Under each motor of a spraying drone hangs a short tube with the spray nozzle at its end. This part hangs the tube from the motor housing's flat cover.

Datum: the cover's underside on the motor axis, z up. The cover has four 3.4 mm holes on a 36 mm circle, and M3 x 12 screws go up through them into threads that start 2 mm above the datum. The tube is 20 mm in diameter with its top end at z = -30; an M3 cross bolt runs through it at z = -54. The nozzle's tip is at z = -225.

Crops may brush the tip sideways with 20 N. Crop chemicals and rain run down it. Fitters must be able to change a bent tube. 8,000 a year.

The job is a socket with a flange, in contact with chemicals and made 8,000 times a year, so I mould it in PA6-GF30.

The socket's bore is 20.1 mm and holds the tube's top 36 mm, from z = -30 to -66. A 1 mm ledge stops the tube at the right height. One 3.2 mm cross hole, drilled after moulding, takes the bolt, so a bent tube comes out with a single fastener.

The flange is 46 mm across and 3 mm thick, which leaves 7 mm of each screw for the threads. The side load gives 20 N x 225 mm = 4.5 N m there. Over screw rows 25 mm apart that is about 90 N per screw.

Four ribs run from the flange down to z = -16 and stiffen the corner where barrel meets flange. The barrel starts at 27 mm and tapers 0.7 degrees per side, so it leaves the mould.

CAD program (build123d, mm):

```python
"""Rod holder."""

import math
from build123d import *

DRAFT = 0.7
M3_CLEAR = 3.4
GEAR_D = 20
GEAR_SEAT = 20.1
GEAR_SEAT_L = 36
FITTING_D = 27
HOLDER_D, HOLDER_T, HOLDER_L, HOLDER_PCD = 46, 3, 66, 36
ROD_SCREW_IN = 12
ROD_CLEAR = 3.2
CUT = Mode.SUBTRACT


def sin(angle):
    return math.sin(math.radians(angle))


def cos(angle):
    return math.cos(math.radians(angle))


def tan(angle):
    return math.tan(math.radians(angle))


def ring_of(pcd, count, start=45):
    return [(pcd / 2 * cos(start + 360 * k / count), pcd / 2 * sin(start + 360 * k / count)) for k in range(count)]


def outline(points, plane=Plane.XY):
    """A closed sketch; a corner's third number is its radius."""
    with BuildSketch(plane) as sketch:
        Polygon(*[p[:2] for p in points], align=None)
        for x, y, radius in [p for p in points if len(p) == 3]:
            fillet(sketch.vertices().sort_by_distance((x, y, 0))[0], radius)
    return sketch.sketch


def rod(d, start, end, end_d=None, mode=Mode.ADD):
    """A round boss or hole between two points, tapered if end_d is given."""
    way = Vector(end) - Vector(start)
    plane = Plane(start, z_dir=way)
    add(Solid.make_cone(d / 2, end_d / 2, way.length, plane) if end_d else Solid.make_cylinder(d / 2, way.length, plane), mode=mode)


def holes(d, points, z0, z1):
    if points:
        add([Solid.make_cylinder(d / 2, z1 - z0, Plane((x, y, z0))) for x, y in points], mode=CUT)


def turned(points, mode=Mode.ADD):
    """Revolves (radius, z) points about z."""
    revolve(outline(points, Plane.XZ), Axis.Z, mode=mode)


def rib_z(angle, *rows):
    """A drafted radial rib through rows of z, inner radius, outer radius, thickness."""
    loft([outline([(a, -t / 2), (b, -t / 2), (b, t / 2), (a, t / 2)], Plane.XY.rotated((0, 0, angle)).offset(z)) for z, a, b, t in rows], ruled=True)


HOLDER_SCREW_Z = ROD_SCREW_IN - HOLDER_L


def holder_r(z):
    return FITTING_D / 2 + z * tan(DRAFT)


drilled = True

stop = GEAR_SEAT_L - HOLDER_L
with BuildPart() as holder:
    turned([(GEAR_SEAT / 2 + 0.4, 0), (HOLDER_D / 2, 0), (HOLDER_D / 2 - 0.2, -HOLDER_T), (holder_r(-HOLDER_T), -HOLDER_T), (holder_r(-HOLDER_L), -HOLDER_L),
            (GEAR_SEAT / 2 + 0.5, -HOLDER_L), (GEAR_SEAT / 2, 0.5 - HOLDER_L), (GEAR_SEAT / 2, stop), (GEAR_SEAT / 2 - 1, stop)])
    for angle in range(0, 360, 90):
        rib_z(angle, (-HOLDER_T, GEAR_D / 2 + 2, HOLDER_D / 2 - 0.5, 2.6), (-10, GEAR_D / 2 + 2, HOLDER_D / 2 - 2, 2.4), (-16, GEAR_D / 2 + 2, FITTING_D / 2 + 0.5, 2.2))
    holes(M3_CLEAR, ring_of(HOLDER_PCD, 4), -HOLDER_T, 0)
    if drilled:
        rod(ROD_CLEAR, (0, -FITTING_D, HOLDER_SCREW_Z), (0, FITTING_D, HOLDER_SCREW_Z), mode=CUT)

result = holder.part
```
